Background: the upper cage of a small quadcopter stands on a flat plate by its own legs. This part only holds it down, and should give in a crash instead of breaking the plate.

Requirements, with heights from the plate's top face:
1. The plate is 2 mm thick and has a slot of 4.6 × 5.8 mm, the long side along the frame.
2. A round metal bar of 4.6 mm runs across the frame, its axis 6.5 mm up and over the slot's centre. It is pushed in after this part and must not turn easily.
3. A cage plate stands 2.45 mm outboard of the slot's centre, and must seat on the bar's end, not on this part.
4. Screw heads hang 1.65 mm below the plate and should not touch the ground.
5. Fitted by hand from below, without tools or loose pieces.
6. 1,800 a year for three years.

A part that goes in by hand, stays in, and yields in a crash can be one piece of rubbery TPU. 5,400 pieces over the contract justify a mould, and a moulded eye has no layers to part when it folds.

The eye is 7.2 mm across, wider than the slot, but hollow: its 4.4 mm bore and a 3 mm window below let it fold on the way up. Shoulders 6.5 mm wide then spring out over the plate, 0.35 mm a side. Once the bar fills the bore, the eye can't fold again. The bore is 0.2 mm under the bar's size, so it grips.

At 4.5 mm wide, the eye stops 0.2 mm short of the cage plate. The neck is 4.5 × 5.7 mm, 0.1 mm under the slot. Below it a round foot, 10 mm across and 2 mm thick, holds the screw heads 0.35 mm off the ground.

CAD program (FreeCAD, mm):

```python
"""Connector. The empty eye folds flat on its way up through the base plate, and the shoulders keep it there. Filled by its standoff, it can't fold again.
The eye holds the cage down on its legs and gives in a crash; it carries no downward load. The foot carries the quadcopter on the ground.
z = 0 is the ground under the foot, so the base plate's top face lies at z = 4; +x points outboard, to the cage plate."""

import math
import FreeCAD as App
import Part
from FreeCAD import Vector

PLATE_T = 2
FOOT_T = 2
BASE_Z = FOOT_T
ARM_Z = BASE_Z + PLATE_T
MOUNT_Z = 10.5
STANDOFF_D = 4.6
GRIP = 0.2  # the bore is this much smaller than the standoff, and keeps it from turning
LEAD_IN = 0.3
EYE_D, EYE_W, EYE_EDGE, WAIST_R = 7.2, 4.5, 0.9, 2
FOOT_D, FOOT_EDGE, FOOT_INBOARD = 10, 0.5, 0.8
NECK_L = 5.7
SHOULDER_L = 6.5
FLANK_WINDOW, FLANK_WINDOW_R = (3, 3), 1  # lets the flanks fold in on their way through the plate
TOL = 0.01


def opposite(p):
    return Vector(p.x, -p.y, p.z)


waist_z = MOUNT_Z - math.sqrt(EYE_D ** 2 - NECK_L ** 2) / 2
eye_center = Vector(0, 0, MOUNT_Z)
shoulder = Vector(0, SHOULDER_L / 2, ARM_Z)
waist = Vector(0, NECK_L / 2, waist_z)

# The waist's arc touches the flank and the eye's circle
up = (waist - shoulder).normalize()
out = Vector(0, up.z, -up.y)
center_distance = EYE_D / 2 + WAIST_R
reach = (waist - eye_center).dot(out) + WAIST_R
waist_center = eye_center + out * reach - up * math.sqrt(center_distance ** 2 - reach ** 2)
flank_end = waist_center - out * WAIST_R
waist_mid = waist_center + (waist - waist_center).normalize() * WAIST_R
eye_start = eye_center + (waist_center - eye_center) * (EYE_D / 2 / center_distance)

profile = Part.Wire([
    Part.LineSegment(opposite(shoulder), shoulder).toShape(),
    Part.LineSegment(shoulder, flank_end).toShape(),
    Part.Arc(flank_end, waist_mid, eye_start).toShape(),
    Part.Arc(eye_start, Vector(0, 0, MOUNT_Z + EYE_D / 2), opposite(eye_start)).toShape(),
    Part.Arc(opposite(eye_start), opposite(waist_mid), opposite(flank_end)).toShape(),
    Part.LineSegment(opposite(flank_end), opposite(shoulder)).toShape(),
])
eye = Part.Face(profile).translated(Vector(-EYE_W / 2, 0, 0)).extrude(Vector(EYE_W, 0, 0))
eye = eye.makeFillet(EYE_EDGE, [e for e in eye.Edges
                                if abs(e.CenterOfMass.x) > EYE_W / 2 - TOL and e.CenterOfMass.z > ARM_Z + TOL])

neck = Part.makeBox(EYE_W, NECK_L, PLATE_T, Vector(-EYE_W / 2, -NECK_L / 2, BASE_Z))
neck = neck.makeFillet(EYE_EDGE, [e for e in neck.Edges if abs(e.CenterOfMass.z - BASE_Z - PLATE_T / 2) < TOL])

foot = Part.makeCylinder(FOOT_D / 2, FOOT_T, Vector(-FOOT_INBOARD, 0, 0))
foot = foot.makeChamfer(FOOT_EDGE, [e for e in foot.Edges if e.CenterOfMass.z < TOL])

connector = eye.multiFuse([neck, foot]).removeSplitter()

bore = Part.makeCylinder((STANDOFF_D - GRIP) / 2, EYE_W, Vector(-EYE_W / 2, 0, MOUNT_Z), Vector(1, 0, 0))
window = Part.makeBox(EYE_W, FLANK_WINDOW[0], FLANK_WINDOW[1], Vector(-EYE_W / 2, -FLANK_WINDOW[0] / 2, ARM_Z))
window = window.makeFillet(FLANK_WINDOW_R, [e for e in window.Edges if abs(e.CenterOfMass.x) < TOL])
connector = connector.cut(bore).cut(window)
connector = connector.makeChamfer(LEAD_IN, [e for e in connector.Edges if e.isClosed() and e.CenterOfMass.z > ARM_Z])

result = connector
Part.show(result)
```
